Please design the carrier for a cooling fan inside a closed sheet-metal duct, 180 a year. The fan must pull its air through the fins of two motor drives just upstream, not round them.

Datum is the fan's axis and the face that it sits on. The fan is 92 mm square and 25 thick, with an 88 mm airway and holes on an 82.5 mm square for 5.5 mm self-tapping screws, which are driven from the upstream side into the fan. It weighs 100 g. The duct's side wall is 60 mm from the axis; its floor and lid are each 54 mm away. The drives reach 130 mm out from that wall, and the duct runs on for another 190 mm beyond them; their cases end 16 mm upstream of the face. Beside some of the fans a press-in nut for the lid stands 2 mm proud of that wall, 43 mm above the axis and 13 mm downstream of the face. The carrier is held from outside the wall by two M4 screws, 25 mm above and below the axis and 11 mm downstream of the face. Once the drives are in, no tool reaches the inside of that wall.

To force the air through the fins, the plate must cover what the drives cover: 130 mm out from the wall, and nearly the whole height. I make it 104 mm high, which leaves 2 mm at floor and lid, so it drops in without scraping and little air slips by there. But a flat plate does not keep the air from going round the drives: it stands 14 mm behind their cases, and at its free edge that gap would be open to the duct, 14 mm wide and 104 mm high. So the free edge has a lip over its whole height, folded upstream to reach 12 mm beyond the plate, which leaves 2 mm to the cases. The lip bars the way to the drives' screws at that end, so the carrier goes in after the drives and comes out before them.

A 100 g fan asks for little strength. One piece of 2 mm DC01 does it, with one bend for the flange and one for the lip, laser-cut, folded and powder-coated black.

The airway is an 88 mm hole, as in the fan. The four holes round it are 6 mm, so that the 5.5 mm screws pass freely and cut their thread only in the fan's frame.

The bend at the wall forms a flange 22 mm deep and 68 mm long, which lies on the duct's wall on the fan's side. It ends 5 mm below the lid's nut. Two 5.4 mm holes in it, 25 mm above and below the axis, take press-in M4 nuts. The screws then go in from outside, and nobody has to hold a nut behind the drives.

The part in build123d (millimetres):

```python
"""Fan baffle. Origin on the fan's axis, in the face that carries it; the flange lies on the wall of the tray, which is the duct."""

from build123d import *

CLINCH_HOLE = {4: 5.4, 6: 8.7}
TRAY_W = 324
SHEET_T = 2
SHEET_R = 2
SHEET_BEND = SHEET_R + SHEET_T
TRAY_WALL = SHEET_T - TRAY_W / 2  # inside of the wall that carries drives and fans
FAN_PITCH = 82.5
FAN_CLEAR = 6
FAN_WAY = 88
FAN_X = -100
BAFFLE_L, BAFFLE_H, BAFFLE_FLANGE, BAFFLE_FLANGE_H = 130, 104, 22, 68
BAFFLE_LIP = 14  # from the fan's face upstream, to 2 short of the drives' cases
BAFFLE_SCREWS = [(11, z) for z in (-25, 25)]


def folded(plane, along, up):
    """The section of a sheet with one square bend: its outer corner lies at the plane's origin, and its legs run along the plane's x and y."""
    with BuildSketch(plane) as sheet:
        Polygon((0, 0), (along, 0), (along, SHEET_T), (SHEET_T, SHEET_T), (SHEET_T, up), (0, up), align=None)
        fillet(sheet.vertices().sort_by_distance((0, 0))[0], SHEET_BEND)
        fillet(sheet.vertices().sort_by_distance((SHEET_T, SHEET_T))[0], SHEET_R)
    return sheet.sketch


FAN_SCREWS = [(x * FAN_PITCH / 2, y * FAN_PITCH / 2) for x in (-1, 1) for y in (-1, 1)]
BAFFLE_WALL = TRAY_WALL - FAN_X

with BuildPart() as baffle:
    with Locations((BAFFLE_WALL + SHEET_BEND, 0)):
        Box(BAFFLE_L - 2 * SHEET_BEND, BAFFLE_H, SHEET_T, align=(Align.MIN, Align.CENTER, Align.MAX))
    extrude(folded(Plane((BAFFLE_WALL, 0, -SHEET_T), (1, 0, 0), (0, -1, 0)), BAFFLE_FLANGE, BAFFLE_FLANGE), BAFFLE_FLANGE_H / 2, both=True)
    extrude(folded(Plane((BAFFLE_WALL + BAFFLE_L, 0, 0), (-1, 0, 0), (0, -1, 0)), BAFFLE_LIP, BAFFLE_LIP), BAFFLE_H / 2, both=True)  # keeps the air from going round the drives
    Hole(FAN_WAY / 2)
    with Locations(FAN_SCREWS):
        Hole(FAN_CLEAR / 2)
    with Locations(Plane.YZ.offset(BAFFLE_WALL + SHEET_T)), Locations([(z, y) for y, z in BAFFLE_SCREWS]):
        Hole(CLINCH_HOLE[4] / 2, SHEET_T)

result = baffle.part
```
